On a robotic wheelchair, each rear kingpin turns in an upright steel sleeve of 30 mm diameter, which must be braced to a cross beam ahead of it. Taking the kingpin axis as datum, the beam's rear edge lies 45 mm ahead, the side plate's inner face 2 mm inboard, and the brace rests on the beam's flat top or bottom face; two braces share each sleeve, 44 mm apart in height. A skidding wheel loads one brace with up to 2,000 N across the vehicle, and the vehicle needs four a year.

The 2,000 N act across the vehicle, in the plane of a flat plate, so 4 mm of laser-cut S235 is stiff enough without any fold.

The plate is 73 mm wide at the beam and tapers towards the sleeve. Its bending moment falls in the same direction: 90 N m at the beam's edge, 60 N m at 30 mm from the kingpin and 30 N m at 15 mm. With widths of 73, 57 and 40 mm the stress stays between 25 and 28 MPa all the way, so a full rectangle would only add weight.

It laps the beam by 20 mm, which gives the weld some length on both edges. A 30 mm round notch takes the sleeve and sets its place for welding, and the straight outer edge lies against the side plate. The plate has no handed features: turned over, it fits the other side.

The part in CadQuery (millimetres):

```python
"""Gusset. The right one; turned over, it is the left one.

x runs from the front axle to the tail, y from the vehicle's middle plane to the right: the kingpin axis stands at (705, 205). z = 0 is the middle of the plate's thickness.
"""

import cadquery as cq

REAR_U = 205
WHEELBASE = 750
PLATE_U = 203
PLATE_T = 4
BEAM_X = 640
BEAM_SIZE = 40
GUSSET_U, GUSSET_LAP = 130, 20  # its inner edge from the middle plane, and its lap on the beam
TRAIL = 45
SLEEVE_D = 30
KINGPIN_X = WHEELBASE - TRAIL

back, tip = BEAM_X + BEAM_SIZE / 2, KINGPIN_X + 3

sleeve = (
    cq.Workplane("XY")
    .center(KINGPIN_X, REAR_U)
    .circle(SLEEVE_D / 2)
    .extrude(PLATE_T, both=True)
)

result = (
    cq.Workplane("XY")
    .polyline([
        (back - GUSSET_LAP, GUSSET_U),
        (back, GUSSET_U),
        (tip, REAR_U - SLEEVE_D / 2 - 8),
        (tip, PLATE_U),
        (back - GUSSET_LAP, PLATE_U),
    ])
    .close()
    .extrude(PLATE_T / 2, both=True)
    .edges("|Z and (not >Y)")
    .fillet(3)
    .cut(sleeve)
)
```
